The emergency stop button on each side of a carrier must be easy to hit with a palm, yet must not be torn off or pressed by shelving that the vehicle brushes past. It needs a recess behind the side skin.

- Skin: 1.5 mm steel with a window 56 mm square, corners 6.
- Button: standard 22 mm panel switch with a 40 mm mushroom. Its top is 29.5 mm above the face that the switch is mounted on.
- The mushroom may stand out of the skin by 2 mm at most.
- A deck support runs inside the skin, 35 mm above the window's middle.
- A hard slap presses with about 200 N.
- Indoors, with dust and damp cloths. It is painted together with the skin.
- 600 a year, no press dies.

Deep drawing needs a die, so the recess is a cross of 1.5 mm DC01 folded up to a box. Its rim is welded to the back of the skin.

Depth comes from the button: 27 mm plus the skin's 1.5 lets the mushroom stand out by 1 mm. A palm still finds it, but passing shelving hardly does. Between mushroom and window lie 8 mm all round.

The box is 58 mm square inside, 1 mm more than the window on each side, so its walls hide behind the skin's edge. Outside it measures 61, which leaves 4.5 mm under the deck support.

The walls stop 2 mm short of each corner, so that the four bends of 1.5 mm radius don't collide. The corners stay open. The floor has the switch's standard hole of 22.3 mm.

The model, in build123d:

```python
"""Stop cup. A folded box; z = 0 is the face that the stop button stands on."""

from build123d import *

SKIN = 1.5
CUP_IN = 58
CUP_DEEP = 27
CUP_RELIEF = 2
PANEL_HOLE = 22.3


def folded(plane, points, thickness, radius):
    """The section of a sheet whose middle follows the points, bent at this inside radius."""
    with BuildSketch(plane) as sketch:
        with BuildLine():
            FilletPolyline(*points, radius=radius + thickness / 2)
        trace(line_width=thickness)
    return sketch.sketch


wall = (CUP_IN + SKIN) / 2
with BuildPart() as part:
    for plane in (Plane.XZ, Plane.YZ):
        section = folded(plane, [(-wall, CUP_DEEP), (-wall, -SKIN / 2), (wall, -SKIN / 2), (wall, CUP_DEEP)], SKIN, SKIN)
        extrude(section, amount=CUP_IN / 2 - CUP_RELIEF, both=True)
    Hole(PANEL_HOLE / 2)

result = part.part
```
